Joins a laser diode to the front half of a transmitter, and holds an isolator in the beam.
- Front: a sleeve with a 4.6 mm foot is aligned sideways on this part, by up to 0.3, then laser welded. The fibre's face lies 0.5 ahead of the joint.
- Laser: TO-56 can with a 5.6 header and a cap 3.55 across and 3.5 long. It is welded on by its header. Its focus is 5.8 from the header in air; the isolator moves it out by 0.3.
- Isolator: 2.0 across, 1.0 long, bonded.
- Surroundings: a pocket 6.3 across in the module's frame.
- Temperature 0 to 70 °C; 200,000 a year.

The length is the optics' doing: 5.8 + 0.3 from header to fibre, less the 0.5 ahead of the joint, makes 5.6 mm. Both ends are welded, so the part is stainless 304, turned from bar. The header's face and all bores are cut in one chucking; the front face follows.

From the front:
- a 1.2 aperture, 0.5 long, passes the beam and backs the isolator
- a 2.1 seat, 1.0 long, leaves 0.05 all round the isolator for adhesive
- a 3.8 bore clears the laser's cap, which ends 0.6 short of the isolator

The outside is 5.4. That gives the foot its 0.3 of sideways travel with 0.1 to spare, leaves a 0.8 wall under the header to weld to, and clears the pocket by 0.15 at full travel.

CAD program (FreeCAD, mm):

```python
"""Laser holder."""

import FreeCAD as App
import Part
from FreeCAD import Vector

RIM_T = 0.2
FOCUS_AT = 5.7
FOCUS_L = 1.8
RECEPTACLE_L = 6.8
LASER_FOCUS, ISOLATOR_SHIFT = 5.8, 0.3  # the laser's focus lies on the fibre's face; the isolator's plates move it outward
HOLDER_AT, HOLDER_D, HOLDER_BORE = FOCUS_AT + FOCUS_L, 5.4, 3.8
HOLDER_L = RECEPTACLE_L + RIM_T + LASER_FOCUS + ISOLATOR_SHIFT - HOLDER_AT
APERTURE_D = 1.2
APERTURE_L = 0.5
ISOLATOR_L = 1.0
ISOLATOR_SEAT = 2.1


def cylinder(d, start):
    """A cylinder about y, from start to the holder's end."""
    return Part.makeCylinder(d / 2, HOLDER_L - start, Vector(0, start, 0), Vector(0, 1, 0))


seat = APERTURE_L + ISOLATOR_L

result = cylinder(HOLDER_D, 0)
result = result.cut(cylinder(APERTURE_D, 0))
result = result.cut(cylinder(ISOLATOR_SEAT, APERTURE_L))
result = result.cut(cylinder(HOLDER_BORE, seat))

Part.show(result)
```
